- After a fault has opened a breaker, this spring turns its toggle back to off.
- Torque wanted: at least 2 N·mm at off, and no more than 10 N·mm at on, so that the finger hardly feels it.
- Datum: toggle axis, angles anticlockwise from the breaker's supply end, seen from the front.
- Toggle: a 4 mm boss on the axis, and a stop with a rounded end 2.4 mm wide on radius 5.2 mm. That end stands at 245° when off and 169° when on; the spring pushes it anticlockwise.
- Housing: a fixed peg, 2 mm in diameter, at radius 9 mm and -25°, takes the reaction.
- Axial room between toggle and housing: 2.3 mm.
- Air from -25 to +40 °C, thrown by hand now and then for years.
- Quantity: 300,000 a year.

With only 2.3 mm of axial room and a 76 degree swing, a torsion spring round the boss suits best. It is coiled from 0.4 mm spring steel wire.

Just under four turns at 0.45 mm pitch stand 3.95 x 0.45 + 0.4 = 2.2 mm high. One more turn would not fit. The mean diameter is 4.8 mm, so the coil starts 0.2 mm clear of the boss all round. The throw winds it tighter, and about 0.08 mm is left at on.

Counting the legs as a quarter turn, the rate is 206,000 x 0.4⁴ / (64 x 4.8 x 4.2) = 4.1 N·mm per radian. Fitted with 35 degrees of preload, it gives 2.5 N·mm at off and 7.9 N·mm at on. The wire then bends at 32 x 7.9 / (π x 0.4³) = 1,260 N/mm², which hard-drawn spring wire can bear.

Both legs leave the coil at a tangent. They run 1 mm past the toggle's stop and 2 mm past the fixed peg, so neither slips off.

The part in CadQuery (millimetres):

```python
"""Toggle spring, drawn as fitted at off.

Wind it with the first leg 35 degrees further anticlockwise and a mean diameter of 4.9 mm; fitting it closes the coil to 4.8 mm.
"""

from math import acos, atan2, cos, degrees, hypot, radians, sin
import cadquery as cq

PEG = 5.2
PEG_D = 2.4
PEG_ANGLE = 245


def polar(r, angle, about=(0, 0)):
    return about[0] + r * cos(radians(angle)), about[1] + r * sin(radians(angle))


def bearing(p, about=(0, 0)):
    return degrees(atan2(p[1] - about[1], p[0] - about[0]))


TOGGLE_SPRING = dict(d=0.4, r=2.4, coils=3, peg=polar(PEG, PEG_ANGLE), peg_d=PEG_D, rest=polar(9, -25), rest_d=2, over=1)


def torsion_path(d, r, coils, peg, peg_d, rest, rest_d, over):
    """First leg, coil and second leg; the coil rises toward -y."""
    lean = [degrees(acos((r + d / 2 + size / 2) / hypot(*p))) for p, size in ((peg, peg_d), (rest, rest_d))]
    start, end = bearing(peg) + lean[0], bearing(rest) - lean[1]
    turns, pitch = coils + (end - start) % 360 / 360, d + 0.05
    helix = cq.Wire.makeHelix(pitch, pitch * turns, r)
    coil = helix.rotate(cq.Vector(0, 0, 0), cq.Vector(0, 0, 1), start).Edges()[0]
    legs = hypot(*peg) * sin(radians(lean[0])) + over, hypot(*rest) * sin(radians(lean[1])) + 2
    first, last = coil.startPoint(), coil.endPoint()
    edges = [
        cq.Edge.makeLine(first + cq.Vector(*polar(legs[0], start - 90)), first),
        coil,
        cq.Edge.makeLine(last, last + cq.Vector(*polar(legs[1], end + 90))),
    ]
    return [e.rotate(cq.Vector(0, 0, 0), cq.Vector(1, 0, 0), 90) for e in edges]


sizes = TOGGLE_SPRING
d = sizes["d"]
edges = torsion_path(**sizes)
path = cq.Wire.assembleEdges(edges)

result = (
    cq.Workplane(cq.Plane(origin=edges[0].startPoint(), normal=edges[0].tangentAt(0)))
    .circle(d / 2)
    .sweep(path, transition="transformed")
)
```
